- Guards a milling spindle's nose against hot chips and knocks, at the end of a robot arm where mass is costly.
- Datum: front face of the spindle's mounting plate, on the spindle's axis; distances run toward the cutter.
- Spindle nose: 130 mm across, ends at 160.
- Tool holder: 63 mm across, up to 187. It must stay in reach, so nothing beyond 180.
- The spindle is held from the front by four M10 screws on a 172 mm circle. Its threads begin 30 mm behind the datum and are 24 mm deep. The same screws may hold the shroud.
- They must be reachable with a straight key from the front.
- Load: chips, light bumps and the screws' clamping.
- 200 a year.

A sleeve round the nose and a seat for four screws make one turned ring. In 6061-T6 it weighs about 6 kg; steel would weigh 17 kg.

The bore is 140 mm, 5 mm clear of the nose all round. The length of 175 mm covers the nose by 15 mm and leaves the last 12 mm of the holder free.

To hold the screws the ring is 200 mm across, up to 140 mm. Their holes are counterbored by 90 mm, so 50 mm stays under each head. A screw of 100 mm then passes the shroud and the 30 mm plate, and enters the spindle by 20 mm.

In front of 140 mm the outside drops to 150 mm. Its edge lies 2 mm inside the counterbores, which gives the key a straight way in. The corner of the thick part tapers by 3 mm over its last 12 mm.

CAD program (build123d, mm):

```python
"""Nose shroud."""

import math
from typing import NamedTuple
from build123d import *

LEAD_IN = 1
EDGE_BREAK = 0.4  # on the open cut edges of pieces that aren't tumbled
CLEAR = {3: 3.4, 4: 4.5, 5: 5.5, 6: 6.6, 8: 9, 10: 11, 12: 13.5, 16: 17.5, 20: 22, 24: 25}
SCREW_HEAD = {3: (5.5, 2.5), 4: (7, 3), 5: (8.5, 4), 6: (10, 5), 8: (13, 6), 10: (16, 8), 12: (18, 10), 16: (24, 14), 20: (30, 17), 24: (36, 19)}  # ISO 4762: across, key
POINT = 0.3  # length of a drill's point, in diameters


def polar(radius, angle):
    return radius * math.cos(math.radians(angle)), radius * math.sin(math.radians(angle))


def circle_of(count, diameter, first=0):
    return [polar(diameter / 2, first + 360 * k / count) for k in range(count)]


def rounded(points):
    """Arcs (start, middle, end, radius) for a polygon of corners (x, y) or (x, y, radius); a sharp corner has radius 0. A negative radius is a hollow."""
    arcs = []
    for before, corner, after in zip(points[-1:] + points, points, points[1:] + points[:1]):
        at, r = Vector(corner[:2]), corner[2] if len(corner) > 2 else 0
        back, on = (Vector(before[:2]) - at).normalized(), (Vector(after[:2]) - at).normalized()
        half = math.radians(back.get_angle(on)) / 2
        spots = [at + back * r / math.tan(half), at + (back + on).normalized() * (r / math.sin(half) - r), at + on * r / math.tan(half)] if r else [at] * 3
        arcs.append((*[(p.X, p.Y) for p in spots], r if on.cross(back).Z > 0 else -r))
    return arcs


def edges_of(arcs):
    """Such arcs and the straights between them, in their order."""
    edges = []
    for (start, middle, end, r), following in zip(arcs, arcs[1:] + arcs[:1]):
        if r:
            edges.append(Edge.make_three_point_arc(start, middle, end))
        if math.dist(end, following[0]) > 1e-4:
            edges.append(Edge.make_line(end, following[0]))
    return edges


def sketch(arcs, plane=Plane.XY):
    return plane.location * Face(Wire(edges_of(arcs)))


def broken(outline, size=0.5):
    """A half-section (r, z), anticlockwise, with its square outer corners chamfered."""
    points = []
    for before, corner, after in zip(outline[-1:] + outline, outline, outline[1:] + outline[:1]):
        back, on = (Vector(before) - Vector(corner)).normalized(), (Vector(after) - Vector(corner)).normalized()
        outer = corner[0] > 0 and on.cross(back).Z > 0.99
        points += [(corner[0] + way.X * size, corner[1] + way.Y * size) for way in (back, on)] if outer else [corner]
    return points


def turned(outline, plane=Plane.XY):
    """A half-section (r, z) revolved about the plane's normal."""
    with BuildPart() as piece:
        revolve(sketch(rounded(outline), Plane.XZ), Axis.Z)
    return plane.location * piece.part


class Holes(NamedTuple):
    """Like holes that start on a plane and run against its normal."""
    plane: Plane
    spots: list
    d: float
    depth: float  # of the full diameter, or of the thread
    pitch: float = 0
    sink: tuple = ()  # counterbore or spot face: diameter, depth
    reamed: bool = False

    @property
    def core(self):
        return round(self.d - self.pitch + 0.01, 1) if self.pitch else self.d - self.reamed * (0.2 if self.d < 12 else 0.5)

    @property
    def drilled(self):
        return self.depth + 3 * self.pitch

    def places(self, lift=0):
        return [self.plane.location * Pos(u, v, lift) for u, v in self.spots]

    def cutters(self):
        outline = [(0, 1), (0, -self.drilled - POINT * self.core), (self.core / 2, -self.drilled)]
        outline += [(self.core / 2, -self.depth), (self.d / 2, -self.depth)] if self.pitch else [(self.d / 2, -self.depth)] if self.reamed else []
        outline += [(self.d / 2, -self.sink[1]), (self.sink[0] / 2, -self.sink[1]), (self.sink[0] / 2, 1)] if self.sink else [(self.d / 2, 1)]
        cutter = turned(outline)
        return [place * cutter for place in self.places()]

    def threads(self):
        top = -self.sink[1] if self.sink else 0
        return [{"male": False, "d": self.d, "pitch": self.pitch, "from": list(a.position), "to": list(b.position)} for a, b in zip(self.places(top), self.places(-self.depth))]


def cleared(plane, spots, size, depth, sink=0):
    """Clearance holes through a wall, counterbored if sink is given."""
    return Holes(plane, spots, CLEAR[size], depth + 1, sink=(SCREW_HEAD[size][0] + (2 if size < 16 else 4), sink) if sink else ())


def drilling(*groups):
    return [cutter for holes in groups for cutter in holes.cutters()]


def drilled_round(outline, *holes):
    with BuildPart() as piece:
        add(turned(outline))
        add(drilling(*holes), mode=Mode.SUBTRACT)
    return piece.part


NOSE_D = 130
SPINDLE_SPOTS = circle_of(4, 172, 45)
SHROUD_D, SHROUD_STEP, SHROUD_L = 200, 140, 175
SHROUD_BORE = NOSE_D + 10
NOSE_SHROUD = broken([(SHROUD_BORE / 2, 0), (SHROUD_D / 2, 0), (SHROUD_D / 2, SHROUD_STEP - 12), (SHROUD_D / 2 - 3, SHROUD_STEP - EDGE_BREAK), (SHROUD_D / 2 - 3 - EDGE_BREAK, SHROUD_STEP),
                      (75, SHROUD_STEP), (75, SHROUD_L), (SHROUD_BORE / 2, SHROUD_L)], LEAD_IN)
SHROUD_HOLES = cleared(Plane.XY.offset(SHROUD_STEP), SPINDLE_SPOTS, 10, SHROUD_STEP, SHROUD_STEP - 50)

result = drilled_round(NOSE_SHROUD, SHROUD_HOLES)
```
